Three gear-pin ends in each servo need bushes in glass-filled nylon, and we need one bush that fits all three places. That makes 60,000 a year.

The pins are hardened needle rollers, 2 mm in diameter and 4 to 6 µm under size. They don't need to turn in the bush, but must push in by hand. The worst one presses sideways with 320 N when the servo stalls, and it reaches only 1.3 mm past the nylon's face.

The seats are 5 mm bores. Two are blind, 1.55 mm deep; the third goes through a 1.5 mm plate. On each pin a steel or titanium gear turns next to the bush, at up to 2,200 rpm and in grease. Its end stands 0.35 to 0.45 mm off the nylon and must not rub on it.

Bare in the nylon, the pin would press with 320 / (2 × 1.3) = 123 MPa. A 5 mm shank spreads the same load to about 49 MPa, and that is the main reason for the bush.

Brass C360 turns quickly from bar, which counts at 60,000 a year, and runs well against greased steel. The shank is 1.5 mm long, so it fits the blind seats and the plate alike. It is 5.04 mm across for a 0.04 mm press, with a small lead-in at its end.

A 6 mm flange, 0.3 mm thick, rests on the nylon and gives the gear a metal thrust face. It still leaves at least 0.05 mm of end play. The bore is 2 mm, a push fit for the slightly undersize pins, and its mouth is chamfered 0.15 mm to guide them in.

The part in CadQuery (millimetres):

```python
"""Pin bush. The flange stands on z = 0, and the shank points down; it is drawn plain, without its knurl."""

import cadquery as cq

EDGE = 0.1
PIN_D = 2
BUSH_D, BUSH_L, BUSH_FLANGE_D, BUSH_FLANGE_T, BUSH_PRESS = 5, 1.5, 6, 0.3, 0.04


def turned(points):
    """Half section (radius, height) of a round piece, revolved about Z."""
    return cq.Workplane("XZ").polyline(points).close().revolve(360, (0, 0, 0), (0, 1, 0))


shank = (BUSH_D + BUSH_PRESS) / 2
bush = turned([(PIN_D / 2, -BUSH_L), (shank - EDGE, -BUSH_L), (shank, 0.2 - BUSH_L), (shank, 0), (BUSH_FLANGE_D / 2, 0),
               (BUSH_FLANGE_D / 2, BUSH_FLANGE_T), (PIN_D / 2 + 0.15, BUSH_FLANGE_T), (PIN_D / 2, BUSH_FLANGE_T - 0.15)])

result = bush
```
